- An emergency stop button sits in the flat rear wall of an indoor robot, and people hit it with a fist. This part stiffens the wall there.
- Wall: ABS, 3.2 mm thick, with a 22.5 mm hole for the button.
- The button's 22 mm thread reaches 14 mm behind the wall's outer face, and its nut is 5 mm thick.
- Room inside: 100 mm diameter round the hole; a doorway lies below.
- Nothing may show on the outside.
- One per robot, 100 a year.

A fist's blow bends the thin wall round the button's hole, so the wall needs thickness there and nowhere else. A flat ring on the inside gives it.

I choose ABS, the wall's own material, because the two can be solvent-bonded into one piece with no screws to show. The ring is routed from 2.5 mm sheet, because a laser melts the edges of ABS and drives toxic fumes out of it. Wall and ring together are 5.7 mm thick, and (5.7 / 3.2)³ makes them 5.7 times as stiff as the wall alone.

The button's thread limits the thickness: 5.7 mm and the 5 mm nut use 10.7 of the 14 mm. An outer diameter of 80 mm spreads the blow well beyond the button and leaves 10 mm of room all round. The 22.5 mm bore matches the wall's hole, so the button can line both up during bonding.

The model, in CadQuery:

```python
"""Stop doubler. Solvent-bonded inside the shell, where a fist strikes the stop button."""

import cadquery as cq

PANEL_HOLE = 22.5
DOUBLER = (80, 2.5)


doubler = (
    cq.Workplane("XY")
    .circle(DOUBLER[0] / 2)
    .circle(PANEL_HOLE / 2)
    .extrude(DOUBLER[1])
)

result = doubler
```
